The fork carries a tilting camera cradle from a roll shaft behind it. Datum: the crossing of roll axis (x, forward) and tilt axis (y).

- Roll shaft: flange face at x = -203, pilot 28 mm, six M4 on a 41 mm circle, the first at the top, and on the same circle one 3 mm dowel at y = 10.25, z = -17.75.
- Roll stop: a fixed tooth 5 mm wide and 36 degrees long, at the bottom of a 27.75 mm radius, enters 7 mm past that face. Roll is 60 degrees each way, then rubber buffers 5 mm deep and 15 degrees long.
- Tilt bearings: oval tongues 29.8 wide, 49.8 high and 17.5 long, pointing back from x = -46 at y = ±112, with M4 threads above and below at x = -55.
- Trim weight on top at z = 36: M3 screws at x = -181.5 and -191.5.
- Lid on the hub's front at x = -170: 64 mm across, with 1 mm foam under it, on two M2.5 posts from the hub's floor at y = 10.25, z = 17.75 and opposite.

The cradle reaches y = ±89 between the arms, and 165 mm back at hub height. It weighs 7 kg; allow 3 g. Cables run inside both arms. Rain; 12 a year.

Cables inside two curved arms call for a hollow part, and a sand casting in A356 gives that from one pattern. The hollow opens at the hub and at both arm ends, so one core can be held at three places.

The oval arms grow from 28 × 42 mm at the hub to 38 × 58 at the ends, where the sockets leave 4 mm of wall round the tongues at the mouth, but only 2.9 mm above and below them at the bottom. Over most of their length the wall is 3.5 mm, which suits sand casting rather than the load: half of 206 N at 187 mm twists an arm with 19 N·m, or 4 MPa.

The hub is milled. Its 9 mm floor takes the shaft's screws and a stop groove 7.5 mm deep, which clears the tooth. The front opens to 57 mm for wiring. The arms' inner faces lie at y = 93, 4 mm outside the cradle.

Outside the 57 mm opening the hollow is as cast, and there a core that kept to the 9 mm floor out to a radius of 32 mm would leave only 1.5 mm of floor over the stop groove and 1 mm of wall beside it. A sand core can shift by as much, and rain in the groove would then reach the cables. So the core stays ahead of x = -192 out to a radius of 36 mm, which leaves 3.5 mm over the groove and 5 mm beside it. Inside the opening the floor over the groove is still 1.5 mm, but it is milled on both faces, and a shifted core doesn't thin it.

The part in FreeCAD (millimetres):

```python
"""Fork."""

import math
import FreeCAD as App
import Part
from FreeCAD import Vector

ARM_BACK = 212
TILT_AHEAD = 44  # the tilt axis lies this far ahead of the vertical axis on which the whole head turns
ROLL_RANGE = 60
M4_CLEAR = 4.5
GASKET_SEAT = 0.7
GASKET_LAP = 1.8
BEARING_B = 9
FLANGE_R = 20.5
FLANGE_ANGLES = range(0, 360, 60)
DOWEL_ANGLE = 150
PILOT_D = 28
STOP_R = 27.75
TOOTH_ARC = 36
STOP_W, STOP_DEEP, STOP_CORNER = 6.5, 7.5, 1.6
BUFFER_H = 5
BUFFER_ARC = 15
BUFFER_GIVE = 5
STOP_PAST = TOOTH_ARC / 2 + 0.5  # tooth and buffer meet half a degree past the controller's range

# Stations along the drive unit, from the sizes of its motor
HUB_OD, HUB_STACK, HUB_COIL, HUB_FLANGE = 66, 25, 4.5, 4  # roll and tilt
HUB_STATOR = HUB_FLANGE + 1.5 + HUB_COIL
HUB_FLOOR = HUB_STATOR + HUB_STACK + HUB_COIL + 2.5
HUB_DECK = HUB_FLOOR + 1.5 + 2 * BEARING_B
HUB_ARM = HUB_DECK - 9.5

FORK_HALF, FORK_BEND, FORK_END = 112, 70, 46
FORK_BACK = ARM_BACK + TILT_AHEAD - HUB_ARM - 1
FORK_HUB_L, FORK_FLOOR, FORK_ROOM_D = 33, 9, 57
CORE_OFF, CORE_OFF_D = 11, 72  # the sand core stays this far ahead of the hub's back face, within this diameter
FORK_SPINE = FORK_BACK - FORK_HUB_L / 2
FORK_ROWS = [(0, 28, 42, 3.5), (0.2, 28, 42, 3.5), (0.5, 31, 44, 3.5), (0.75, 35, 51, 3.5), (1, 38, 58, 7)]  # share of the way, wide, high, wall
TONGUE_W = 30
TONGUE_H = 50
TONGUE_L = 18
PAD_TOP, PAD_L, PAD_W, PAD_SCREWS = 36, 22, 12, (-5, 5)
PAD_DEEP, PAD_TAPER = 6, 8
ROLL_STOPS = (180 - ROLL_RANGE - STOP_PAST, 180 + ROLL_RANGE + STOP_PAST)
AHEAD = Vector(1, 0, 0)


def polar(r, *angles):
    """Points on the hub's back face, with angles from the top towards +y."""
    return [Vector(-FORK_BACK, r * math.sin(math.radians(a)), r * math.cos(math.radians(a))) for a in angles]


def bore(shape, places, d, depth, way=AHEAD):
    for place in places:
        shape = shape.cut(Part.makeCylinder(d / 2, depth, place, way))
    return shape


def sector(wide, start, end, deep):
    """A stretch of the stops' circle, with rounded corners."""
    inner, outer = (polar(STOP_R + i * wide / 2, start, (start + end) / 2, end) for i in (-1, 1))
    outline = Part.Wire([
        Part.Arc(*inner).toShape(),
        Part.LineSegment(inner[2], outer[2]).toShape(),
        Part.Arc(*outer).toShape(),
        Part.LineSegment(outer[0], inner[0]).toShape(),
    ])
    solid = Part.Face(outline).extrude(AHEAD * deep)
    return solid.makeFillet(STOP_CORNER, [e for e in solid.Edges if e.BoundBox.XLength > deep / 2])


def stop_grooves(start, end):
    """The tooth's groove and the longer, shallower seat of the buffers."""
    tooth, buffers = (
        sector(STOP_W, start - more, end + more, deep)
        for more, deep in ((BUFFER_GIVE, STOP_DEEP), (BUFFER_ARC, BUFFER_H))
    )
    return tooth.fuse(buffers).removeSplitter()


FORK_RUNS = (FORK_HALF - FORK_BEND, FORK_BEND * math.pi / 2, FORK_SPINE - FORK_BEND - FORK_END)


def along_fork(share, high_r, wide_r):
    """An elliptic section at a share of the way from the hub to an end; negative for the arm at -y."""
    side, run = math.copysign(1, share), abs(share) * sum(FORK_RUNS)
    turn = min(max(run - FORK_RUNS[0], 0), FORK_RUNS[1]) / FORK_BEND
    x = -FORK_SPINE + FORK_BEND * (1 - math.cos(turn)) + max(run - sum(FORK_RUNS[:2]), 0)
    y = min(run, FORK_RUNS[0]) + FORK_BEND * math.sin(turn)
    centre = Vector(x, side * y, 0)
    across = Vector(math.cos(turn), -side * math.sin(turn), 0)
    ellipse = Part.Ellipse(centre + Vector(0, 0, high_r), centre + across * wide_r, centre)
    return Part.Wire([ellipse.toShape()])


def fork_row(share):
    a, b = next(pair for pair in zip(FORK_ROWS, FORK_ROWS[1:]) if pair[1][0] >= abs(share))
    return [u + (v - u) * (abs(share) - a[0]) / (b[0] - a[0]) for u, v in zip(a[1:], b[1:])]


def fork_loft(hollow):
    """The fork's skin, or the room inside it."""
    sections = []
    for k in range(-12, 13):
        wide, high, wall = fork_row(k / 12)
        sections.append(along_fork(k / 12, high / 2 - wall * hollow, wide / 2 - wall * hollow))
    return Part.makeLoft(sections, True, False, False, 8)


def pad_outline(r, z):
    half = (PAD_L - PAD_W) / 2
    left, right = -FORK_SPINE - half, -FORK_SPINE + half
    return Part.Wire([
        Part.LineSegment(Vector(left, -r, z), Vector(right, -r, z)).toShape(),
        Part.Arc(Vector(right, -r, z), Vector(right + r, 0, z), Vector(right, r, z)).toShape(),
        Part.LineSegment(Vector(right, r, z), Vector(left, r, z)).toShape(),
        Part.Arc(Vector(left, r, z), Vector(left - r, 0, z), Vector(left, -r, z)).toShape(),
    ])


def hub_joints(shape):
    """Edges that lie on the hub's round side and stay clear of its two ends."""
    return [
        e for e in shape.Edges
        if all(
            abs(math.hypot(p.y, p.z) - HUB_OD / 2) < 0.01 and abs(p.x + FORK_SPINE) < FORK_HUB_L / 2 - 1
            for p in e.discretize(7)
        )
    ]


FACE = Vector(-FORK_BACK, 0, 0)  # on the roll shaft's flange
FLANGE_HOLES = polar(FLANGE_R, *FLANGE_ANGLES)
DOWEL = polar(FLANGE_R, DOWEL_ANGLE)
LID_POSTS = polar(FLANGE_R, 30, 210)
TONGUE_SCREW = FORK_END + TONGUE_L / 2


def fork_body():
    """The fork before it is hollowed: arms, hub and the trim weight's pad."""
    body = fork_loft(False).fuse(Part.makeCylinder(HUB_OD / 2, FORK_HUB_L, FACE, AHEAD))
    body = body.makeFillet(2, hub_joints(body))
    spread = PAD_DEEP * math.tan(math.radians(PAD_TAPER))
    pad = Part.makeLoft([pad_outline(PAD_W / 2, PAD_TOP), pad_outline(PAD_W / 2 + spread, PAD_TOP - PAD_DEEP)], True, True)
    body = body.fuse(pad)
    return body.makeFillet(2, [e for e in hub_joints(body) if e.CenterOfMass.z > PAD_TOP - PAD_DEEP])


# kept off the stop groove, which is wet
core = bore(fork_loft(True), [FACE], CORE_OFF_D, CORE_OFF)

part = fork_body().cut(core)
part = bore(part, [FACE + AHEAD * FORK_FLOOR], FORK_ROOM_D, FORK_HUB_L)
for end in (-1, 1):
    tongue = Part.Face(along_fork(end, TONGUE_H / 2, TONGUE_W / 2))
    part = part.cut(tongue.extrude(AHEAD * -TONGUE_L))
part = bore(part, [FACE], PILOT_D, FORK_FLOOR)
part = bore(part, FLANGE_HOLES, M4_CLEAR, FORK_FLOOR)
part = bore(part, DOWEL, 3.02, FORK_FLOOR)
part = bore(part, LID_POSTS, 2.5, FORK_FLOOR)
part = part.cut(stop_grooves(*ROLL_STOPS))
part = bore(part, [FACE + AHEAD * (FORK_HUB_L - GASKET_SEAT)], FORK_ROOM_D + 2 * GASKET_LAP, GASKET_SEAT)
part = bore(part, [Vector(x - FORK_SPINE, 0, PAD_TOP) for x in PAD_SCREWS], 3, 10, Vector(0, 0, -1))
for j in (-1, 1):
    fork_screws = [Vector(-TONGUE_SCREW, i * FORK_HALF, j * FORK_ROWS[-1][2] / 2) for i in (-1, 1)]
    part = bore(part, fork_screws, M4_CLEAR, TONGUE_H / 2, Vector(0, 0, -j))

result = part
Part.show(result)
```
